Needed: the visible top shell of a toy quadcopter, 100,000 a year, covering the electronics and guiding a stop button that is pressed with about 5 N. Heights are from the floor and x, y from the rotors' centre, nose toward −y: the shell meets the lower hull at z 31 and stands on a deck at z 45, in 4 mm cups 0.5 mm deep at (±9.6, −36.4) and (±11, 32), where 1.7 mm screws come up from below; arm roots leave each side between y −39 and −1, up to z 43, and between y 19 and 42, up to z 44. The button is an oval of 24.6 × 9.6 mm, long in y, centred at y −30, with a skirt 2.5 mm deep and below it a flange 1 mm wide, which a spring of about 2 N holds up against the shell; a camera bezel fills the nose, its 10 × 1 mm upper tab at y −49.5 reaching z 44.9; and blades of 81 mm radius turn about ±84, ±84, above z 53 near the shell.

The part is mostly appearance, so it is a 1 mm ABS shell from a cavity with a fine matt texture, drawn upward. All fixing is inside: four 3.8 mm bosses hang from the roof into the deck's cups and take the screws from below, so no head shows. Walls thicker than about 0.6 mm leave sink marks in a 1 mm skin. The nose ribs are therefore 0.6 mm thick, and the slopes at their ends 0.3 mm wide, since slopes of 0.5 mm would leave tips of less than 0.1 mm. The bosses can't be so thin, or the screws would split them: at the roof their walls are about 1.4 mm. A ring 0.3 mm deep and 0.6 mm wide, taken out of the skin's inner face round each boss, makes their marks shallower, and the texture, of about 1.6 µm Ra, hides what is left, where a polished skin would show it. The collar round the button is 1 mm thick, but stands at the skin's edge, where it gathers less plastic than such a rib would; the texture hides its slight mark as well. The shell's sides lean by at least 1°, so the texture leaves the cavity without scuffing. Only the walls of the recess in the back, 0.5 mm high, are upright, and they are left smooth. The designers of the other orange mouldings are asked for the same texture, so that they match. The ribs and the outside of the collar round the button have 0.5° of draft, to leave the core.

The crown rises to about 58 mm along the middle, between the blade circles. Its rear shoulders, which reach under the blades, stay below 50 mm. Arched cut-outs with 5 mm corners clear the arm roots.

The button's opening is 0.15 mm larger all round. A collar continues it to 2.5 mm below the skin. When one end of the oval is pressed, the collar's lower edge holds down the flange at the other; the pressed end sinks 1.5 mm at most, and so stays in the collar instead of catching under the 1 mm skin. A chamfer at the collar's mouth leads the button in. Two ribs with sloped ends catch the bezel's tab as the canopy comes down, which saves a fastener at the nose. A vent on each side lets warm air out.

The part in CadQuery (millimetres):

```python
"""Canopy. The orange top shell, with a scoop and a vent on each side."""

import math
import cadquery as cq

SEAM = 31  # height of the joint between the upper and the lower mouldings
WALL = 1
GAP = 0.15  # between mouldings that meet edge to edge
DRAFT = 0.8  # degrees, of bosses and their cored holes
LEAD_IN = 0.3
LAND = 2.5  # depth at which a screw's cored hole has the diameter PILOT_D
PILOT_D = 1.3
BOSS_D = 3.8
RIB_T, RIB_TAPER = 0.6, 0.009  # thin at the root, against sink marks; 0.5 degrees of draft, also outside the collar
RING_W, RING_DEPTH = 0.6, 0.3  # thins the skin round each boss; a wider ring would come too near the recess in the back
CANOPY_ROWS = [(-60, 13.8, 41.5, 5.5), (-50, 15.8, 47, 5.2), (-40, 17.3, 51.2, 4.6), (-30, 18.1, 54.4, 4), (-20, 18.4, 56.6, 3.7), (-10, 18.2, 57.7, 3.6),
               (0, 17.8, 57.9, 3.7), (10, 17.6, 57.2, 4), (20, 18.2, 55.8, 4.4), (30, 19.4, 53.7, 4.7), (40, 19.6, 51.2, 5), (50, 18.6, 48.4, 5)]  # y, half width, top, fullness
NOSE = -55.2
TAIL = 48
BROW_R, FACET_R = 2, 0.8
NOSE_FACETS = [[(0, NOSE, SEAM), (5, NOSE, SEAM), (0, NOSE + 0.3, 44)], [(8.8, NOSE, SEAM), (15.4, -50, SEAM), (8.6, NOSE + 0.3, 44)], [(0, NOSE + 0.2, 44.4), (5, NOSE + 0.2, 44.4), (0, -52, 46.6)]]
TAIL_FACET = [(0, TAIL, SEAM), (5, TAIL, SEAM), (0, TAIL - 2, 48)]
SCOOP_FACET = [(17.7, 16.5, 34), (25.2, 19.2, 34), (24.7, 23, 47.3)]
SHOULDER_FACETS = [SCOOP_FACET, TAIL_FACET, [(25.6, 19, SEAM), (21.2, TAIL, SEAM), (24.7, 23, 47.3)], [(24.7, 23, 47.3), (17.8, 21, 49.3), (20.5, 46, 47)], [(0, 21, 50.5), (5, 21, 50.5), (0, 46, 47.6)]]
LEDGE_FACETS = [[(18.8, -21, SEAM), (25.2, 19, SEAM), (24.8, 19, 34)], [(18, 0, 35.8), (18, 20, 35.8), (25, 20, 33.8)], [(0, -14, SEAM), (5, -14, SEAM), (0, -13, 36)], [(0, 20.5, SEAM), (5, 20.5, SEAM), (0, 20.3, 36)]]
FRONT_ARCH = [(-39.4, SEAM - 1), (-35, 42), (-25, 43.6), (-15, 42), (-8, 37.5), (-0.5, SEAM - 1)]
REAR_ARCH = [(19, SEAM - 1), (23.1, 43.5), (31, 44.8), (38, 43.5), (42, SEAM - 1)]
ARCH_R = 5
VENT = [(18.2, 0.8), (21, 1.2), (23.2, 15.4), (18.2, 14.4)]
SPINE, SPINE_DEPTH = [(7.3, 23), (8.3, 42)], 0.5  # a shallow recess in the canopy's back
OVAL_Y = -30
OVAL_LENGTH = 24.6
OVAL_WIDTH = 9.6
OVAL_STEP = 2.5  # depth of the button's skirt and of the canopy's collar round it; an end of the button sinks 1.5 at most
CANOPY_SCREWS = [(9.6, -36.4), (-9.6, -36.4), (11, 32), (-11, 32)]
DECK, DECK_POCKET = 45, 0.5
BEZEL_FRONT, BEZEL_BACK = -55.9, -49
BEZEL_OUTLINE, BEZEL_RADII = [(11.8, 26.7), (12.6, 33), (10, 40), (6.4, 43.4)], [2.5, 12, 12, 5]
BEZEL_TAB_HALF, BEZEL_TAB_TOP = 5, 44.9
TAPER = math.tan(math.radians(DRAFT))


def mirrored(half):
    """A whole outline from its half at +x."""
    return [*half, *((-x, y) for x, y in reversed(half))]


def shrunk(points, by):
    """An anticlockwise outline moved inward."""
    corners = [cq.Vector(*p) for p in points]
    out = []
    for before, here, after in zip(corners[-1:] + corners, corners, corners[1:] + corners[:1]):
        first, second = (cq.Vector(0, 0, 1).cross(v).normalized() for v in (here - before, after - here))
        way = (first + second) * (1 / (1 + first.dot(second)))
        out.append((here + way * by).toTuple()[:2])
    return out


def rounded(points, radius, plane="XY", origin=(0, 0, 0)):
    """A closed outline with every corner rounded, as far as its sides allow."""
    corners = [cq.Vector(*p) for p in points]
    radii = radius if isinstance(radius, list) else [radius] * len(corners)
    arcs = []
    for before, here, after, r in zip(corners[-1:] + corners, corners, corners[1:] + corners[:1], radii):
        back, on = (before - here).normalized(), (after - here).normalized()
        reach = min(r / math.tan(back.getAngle(on) / 2), 0.47 * (before - here).Length, 0.47 * (after - here).Length)
        arcs.append((here + back * reach, here + on * reach))
    outline = cq.Workplane(plane, origin=origin).moveTo(arcs[-1][1].x, arcs[-1][1].y)
    for start, end in arcs:
        outline = outline.lineTo(start.x, start.y).tangentArcPoint(end, relative=False)
    return outline.close()


def turned(profile, at=(0, 0)):
    """A profile (radius, z) revolved about an upright axis."""
    return cq.Workplane("XZ").polyline(profile).close().revolve(360, (0, 0, 0), (0, 1, 0)).translate((*at, 0))


def post(at, d, tip, root):
    """A boss or core pin of diameter d at the height tip, which widens toward the height root."""
    return turned([(0, tip), (d / 2, tip), (d / 2 + TAPER * abs(root - tip), root), (0, root)], at)


def pilot(at, mouth, floor):
    """The cored hole for a thread-forming screw; it has its size halfway along the thread."""
    r = lambda depth: PILOT_D / 2 + TAPER * (LAND - depth)
    return turned([(0, mouth), (r(0) + LEAD_IN, mouth), (r(LEAD_IN), mouth + LEAD_IN), (r(floor - mouth), floor), (0, floor)], at)


def trimmed(body, facets, inset=0.0, inside=(0, 0, 33)):
    """The solid cut back to planes through three points each, and to their mirror images."""
    for points in facets:
        a, b, c = (cq.Vector(*p) for p in points)
        normal = (b - a).cross(c - a).normalized()
        if normal.dot(a - cq.Vector(*inside)) < 0:
            normal = normal * -1
        offcut = cq.Workplane(cq.Plane(a - normal * inset, normal=normal)).rect(400, 400).extrude(200)
        body = body.cut(offcut, clean=False)
        if abs(normal.x) > 1e-6:
            body = body.cut(offcut.mirror("YZ"), clean=False)
    return body


def above(z):
    return cq.Workplane(origin=(0, 0, z)).rect(80, 140).extrude(70 - z)


def arch_section(y, half, top, fullness):
    """One section of the canopy: a full arch that leans in from the seam."""
    high, lean = top - SEAM, 0.03 * (top - SEAM)
    turns = [k * math.pi / 400 for k in range(401)]
    rise = [abs(math.sin(t)) ** (2 / fullness) if 0 < k < 400 else 0 for k, t in enumerate(turns)]
    fine = [cq.Vector((half - lean * r) * math.copysign(abs(math.cos(t)) ** (2 / fullness), math.cos(t)), SEAM + high * r) for t, r in zip(turns, rise)]
    run = [0.0]
    for a, b in zip(fine, fine[1:]):
        run.append(run[-1] + (b - a).Length)
    points = [fine[0]]
    for k in range(1, 16):
        s = run[-1] * k / 16
        i = max(j for j, length in enumerate(run) if length <= s)
        points.append(fine[i] + (fine[i + 1] - fine[i]) * ((s - run[i]) / (run[i + 1] - run[i])))
    points.append(fine[-1])
    ways = [cq.Vector(-lean, way * high).normalized() * (run[-1] / 16) for way in (1, -1)]
    return cq.Workplane("XZ", origin=(0, y, 0)).spline(points, tangents=ways, parameters=list(range(17)), scale=False).close().val()


def crown(inset=0.0):
    """The canopy's smooth middle, before nose and tail are cut."""
    sections = []
    for k, (y, half, top, fullness) in enumerate(CANOPY_ROWS):
        before, after = CANOPY_ROWS[max(k - 1, 0)], CANOPY_ROWS[min(k + 1, len(CANOPY_ROWS) - 1)]
        slope = (after[2] - before[2]) / (after[0] - before[0])
        sections.append(arch_section(y, half - inset, top - inset * math.hypot(1, slope), fullness + 0.12 * inset))
    return cq.Workplane(obj=cq.Solid.makeLoft(sections))


def softened(body, radius):
    """The solid with all edges rounded but those on the seam."""
    return body.edges().filter(lambda e: e.BoundingBox().zmax > SEAM + 0.1).fillet(radius)


def shoulders(inset=0.0):
    body = trimmed(above(SEAM), SHOULDER_FACETS, inset, inside=(0, 30, 33))
    return body if inset else softened(body, FACET_R)


def ledges(inset=0.0):
    body = trimmed(above(SEAM), LEDGE_FACETS[:2], inset)
    body = trimmed(body, LEDGE_FACETS[2:])
    return body if inset else softened(body, FACET_R)


def canopy_body(inset=0.0):
    middle = trimmed(trimmed(crown(inset), NOSE_FACETS, inset), [TAIL_FACET], inset + 0.3)
    if not inset:
        middle = middle.edges().filter(lambda e: e.BoundingBox().zmax > SEAM + 0.1 and e.Center().y < -40).fillet(BROW_R)
    recess = rounded(shrunk(mirrored(SPINE), -inset), 3 + inset, origin=(0, 0, DECK)).extrude(20)
    middle = middle.cut(recess.cut(crown(SPINE_DEPTH + inset)))
    return middle.union(shoulders(inset), clean=False).union(ledges(inset))


def arches(outline):
    """The cut-outs over the roots of a pair of arms, drawn along x."""
    points = [(outline[-1][0], 20), *reversed(outline), (outline[0][0], 20)]
    return rounded(points, ARCH_R, "YZ", (12, 0, 0)).extrude(20).mirror("YZ", union=True)


def bezel_body(inset=0.0, front=BEZEL_FRONT, back=BEZEL_BACK):
    def outline(y):
        by = inset - 0.025 * (y - BEZEL_FRONT)
        return rounded(shrunk(mirrored(BEZEL_OUTLINE), by), [r - by for r in BEZEL_RADII + BEZEL_RADII[::-1]], "XZ", (0, y, 0)).val()

    return cq.Workplane(obj=cq.Solid.makeLoft([outline(front), outline(back)], True))


def oval(grow=0.0, taper=0.01):
    """The button's outline, which has its size at z = 54 and widens downward."""
    length, width = (size + 2 * grow - 12 * taper for size in (OVAL_LENGTH, OVAL_WIDTH))
    more = 2 * taper * 16
    return (
        cq.Workplane(origin=(0, OVAL_Y, 60))
        .slot2D(length, width, 90)
        .workplane(offset=-16)
        .slot2D(length + more, width + more, 90)
        .loft(ruled=True)
    )


def canopy_roof(at):
    """Height of the middle of the canopy's wall over a point."""
    upright = cq.Edge.makeLine(cq.Vector(*at, 40), cq.Vector(*at, 70))
    return max(v.Z for v in upright.intersect(crown(WALL / 2).val()).Vertices())


def vents():
    return rounded(VENT, 1, origin=(0, 0, SEAM + 1)).extrude(4.6).cut(crown(-0.2)).mirror("YZ", union=True)


canopy = canopy_body().cut(canopy_body(WALL)).cut(arches(FRONT_ARCH)).cut(arches(REAR_ARCH))

# the button runs in a collar, whose mouth leads it in
collar = oval(GAP + WALL, -RIB_TAPER).intersect(crown(WALL / 2)).cut(crown(OVAL_STEP)).cut(oval(GAP))
mouth = collar.faces().filter(lambda f: len(f.innerWires()) > 0).faces("<Z").val().innerWires()[0]
canopy = canopy.union(collar.newObject(mouth.Edges()).chamfer(LEAD_IN))
canopy = canopy.cut(oval(GAP)).cut(vents())

# two ribs take the bezel's upper tab between their lead-ins
for face, way, low in ((BEZEL_BACK - WALL - 0.1, -1, BEZEL_TAB_TOP - 1.2), (BEZEL_BACK + 0.1, 1, BEZEL_TAB_TOP - 2)):
    back, roof, knee = face + way * RIB_T, canopy_roof((0, face - RIB_T * (way < 0))), BEZEL_TAB_TOP - 0.7
    lean = lambda z: way * RIB_TAPER * (roof - z)
    rib = (
        cq.Workplane("YZ")
        .polyline([(face + way * LEAD_IN + lean(low), low), (back - lean(low), low), (back, roof), (face, roof), (face + lean(knee), knee)])
        .close()
        .extrude(BEZEL_TAB_HALF + 1, both=True)
    )
    canopy = canopy.union(trimmed(rib, [[(BEZEL_TAB_HALF, 0, low), (BEZEL_TAB_HALF, 5, low), (BEZEL_TAB_HALF + 10 * RIB_TAPER, 0, low + 10)]]))
canopy = canopy.cut(bezel_body(-GAP, BEZEL_FRONT - 1))

# screw bosses, each in a ring where the skin is thinner
foot = DECK - DECK_POCKET
for at in CANOPY_SCREWS:
    canopy = (
        canopy.cut(post(at, BOSS_D + 2 * RING_W, 60, foot).intersect(crown(WALL - RING_DEPTH)))
        .union(post(at, BOSS_D, foot, 60).intersect(crown(WALL / 2)))
        .cut(pilot(at, foot, canopy_roof(at) - 0.7 * WALL))
    )

result = canopy
```
